- Covers a running belt pulley where a robot's outer cover is open above, so that nothing dropped or reached in meets it.
- Datum: pulley axis, and the front face of the bearing housing behind it. Sideways, plus is the far side.
- Pulley and belt: radius 47.4 mm, from 12 to 39 mm ahead of the face. The belt runs down, leaning to the near side.
- Housing top: flat, 53 mm above the axis, with M5 threads 8 mm behind the face, at -37 and +3 mm.
- A hexagon standoff, 8 mm across flats, runs forward from the face at +85 mm, 32 mm above the axis.
- The outer cover's inside lies 49 mm ahead. Its opening above is 338 mm wide, centred on the axis, and the robot's arm moves in it.
- No load but a hand's push. 150 a year.

A guard for a hand's push needs some strength and must fit a tight gap. I use 4.76 mm S235 sheet: one laser-cut blank with two folds.

The roof lies level with the housing's top, 5.6 mm above the belt. It covers from 12 to 44 mm ahead of the face, so the whole pulley is under it and about 5 mm remain to the outer cover. Two legs fold down 120 mm, well past the axis, and shield the belt's sides as it leaves the pulley.

The legs set the sheet's thickness. Each is a strip 32 mm wide, with a section modulus of 32 × 4.76² / 6 = 121 mm³, so it yields at 235 × 121 / 120 = 237 N on its end. A firm push with one hand is some 150 N. In 1.9 mm sheet a leg would yield at 38 N, and in 3.04 mm at 97 N.

The inside is 176 mm wide, but centred at -17 mm. Centred on the pulley, the far leg would run into the standoff; now it passes about 5 mm clear on the inner side, and the near side gains room for the leaning belt.

A flat tab runs back from the roof onto the housing, where two M5 screws hold it from above.

The hood stops what comes from straight above, but not a hand beside it. It is 186 mm wide under an opening of 338 mm, which leaves 59 mm open beside the near leg and 93 mm beside the far one, and fingers can reach the belt round or under the legs. A wider roof would cover these two gaps, but the arm's opening runs on behind it, and a hand could still come down beside the housing and forward to the belt. So the robot may run only inside a fence with an interlocked gate, out of arm's reach of the opening. I ask the manual's writer to demand that, and the hood is not released until the manual does.

The part in build123d (millimetres):

```python
"""Belt hood. The underside of its roof is z = 0; its tab lies on the bearing housing.

The origin lies midway between the two screws: 53 above the pulley's axis, 17 to its near side and 8 behind the housing's front face.
x runs to the near side, y forward and z up.
"""

import math
from build123d import *

PLATE_5 = 4.76  # a leg in thinner sheet yields under a hand's push
PLATE_50 = 50.8
HOOD_HALF = 88
HOOD_LEG = 120
HOOD_SPAN = (20, 52)
HOOD_TAB = (80, -6)  # it ends short of the folds
HOOD_SCREW = 20
CUT = Mode.SUBTRACT
CLEAR = {3: 3.4, 4: 4.5, 5: 5.5, 6: 6.6, 8: 9, 10: 11, 12: 13.5}


def grid(xs, ys):
    return [(x, y) for x in xs for y in ys]


def both(size, middle=0):
    return middle - size, middle + size


def mirrored(half):
    """A whole outline, counter-clockwise, from its right half."""
    return half + [(-c[0], *c[1:]) for c in half[::-1]]


def outline(corners):
    """A face through corners (x, y), or (x, y, radius) where they are rounded."""
    edges, ends = [], []
    for before, here, after in zip(corners[-1:] + corners[:-1], corners, corners[1:] + corners[:1]):
        p, radius = Vector(*here[:2]), here[2] if here[2:] else 0
        a, b = (Vector(*before[:2]) - p).normalized(), (Vector(*after[:2]) - p).normalized()
        half = math.radians(a.get_angle(b)) / 2
        run = radius / math.tan(half)
        ends.append((p + a * run, p + (a + b).normalized() * (radius / math.sin(half) - radius), p + b * run) if radius else (p, None, p))
    for (start, middle, end), following in zip(ends, ends[1:] + ends[:1]):
        if middle is not None:
            edges.append(Edge.make_three_point_arc(start, middle, end))
        if (following[0] - end).length > 1e-6:
            edges.append(Edge.make_line(end, following[0]))
    face = Face(Wire(edges))
    return face if face.normal_at().Z > 0 else -face


def block(xs, ys, zs):
    return Solid.make_box(abs(xs[1] - xs[0]), abs(ys[1] - ys[0]), abs(zs[1] - zs[0]), Plane((min(xs), min(ys), min(zs))))


def rod(diameter, start, end, plane=Plane.XY, at=(0, 0)):
    return Solid.make_cylinder(diameter / 2, abs(end - start), Plane(plane.from_local_coords((*at, min(start, end))), plane.x_dir, plane.z_dir))


def pattern(shape, spots, plane):
    return [plane * Pos(*spot) * shape for spot in spots]


def holes(diameter, depth, spots, plane=Plane.XY):
    """Plain holes that go into the plane, against its normal."""
    return pattern(rod(diameter, -depth, 0), spots, plane)


def top(height):
    return Plane.XY.offset(height)


def through(diameter, spots):
    return holes(diameter, 2 * PLATE_50, spots, top(1.5 * PLATE_50))


HOOD_SCREWS = grid(both(HOOD_SCREW), [0])

outer = HOOD_HALF + PLATE_5
with BuildPart() as hood:
    with BuildSketch(Plane.XZ.offset(-HOOD_SPAN[1])):
        add(outline(mirrored([(HOOD_HALF, 0, PLATE_5), (HOOD_HALF, -HOOD_LEG), (outer, -HOOD_LEG), (outer, PLATE_5, 2 * PLATE_5)])))
    extrude(amount=HOOD_SPAN[1] - HOOD_SPAN[0])
    add(block(both(HOOD_TAB[0]), (HOOD_TAB[1], HOOD_SPAN[0]), (0, PLATE_5)))
    add(through(CLEAR[5], HOOD_SCREWS), mode=CUT)

result = hood.part
```
